- Covers a ring of eight countersunk M4 screws where a robot's forearm joins its elbow, and keeps splashes out of their holes.
- Seat: 88 mm in diameter and 12 mm wide. The casting beside it is 90 mm in diameter, the collar on the other side 89.4 mm.
- The countersinks are 9.5 mm wide at the surface, in the middle of the seat. The screw heads lie 0.25 mm below it.
- The seat lies wholly on the casting, and ends where the collar's shoulder meets it. The two parts don't move against each other.
- It waits on the 70 mm forearm tube until the screws are tight, and has to be slid aside there by hand, again and again, for service.
- Water, coffee, cleaning agents and skin grease.
- 6,000 a year.

A cover that slides aside by hand and needs no fastener of its own can be a plain elastic band. NBR resists grease and water. The section is a simple rectangle, so the ring is cut from extruded tube and needs no mould.

It is made with an 87 mm bore for the 88 mm seat. The stretch of about 1% holds it in place, and is small enough for it to be rolled off by hand. It is 12 mm wide and fills the seat from side to side, so neither neighbour lets it wander. That leaves about 1.3 mm of rubber on metal at each side of the countersinks.

At 1.5 mm thick it stands about 0.5 mm proud of the casting, which gives a finger something to catch. Its squeeze on the seat is light: it should keep splashes out, but that has to be tested.

The part in CadQuery (millimetres):

```python
"""Middle flat ring."""

import cadquery as cq

BAND, BAND_STRETCH = 1, 0.5  # depth of a flat ring's land; how much smaller the ring's bore is made, a side


class MiddleSeam:
    radius, land = 45, 12


def ring(inner, outer, low, high):
    return cq.Workplane("XY", origin=(0, 0, low)).circle(outer).circle(inner).extrude(high - low)


seam = MiddleSeam

result = ring(seam.radius - BAND - BAND_STRETCH, seam.radius, -seam.land, 0)  # drawn as made; it is stretched over its land
```
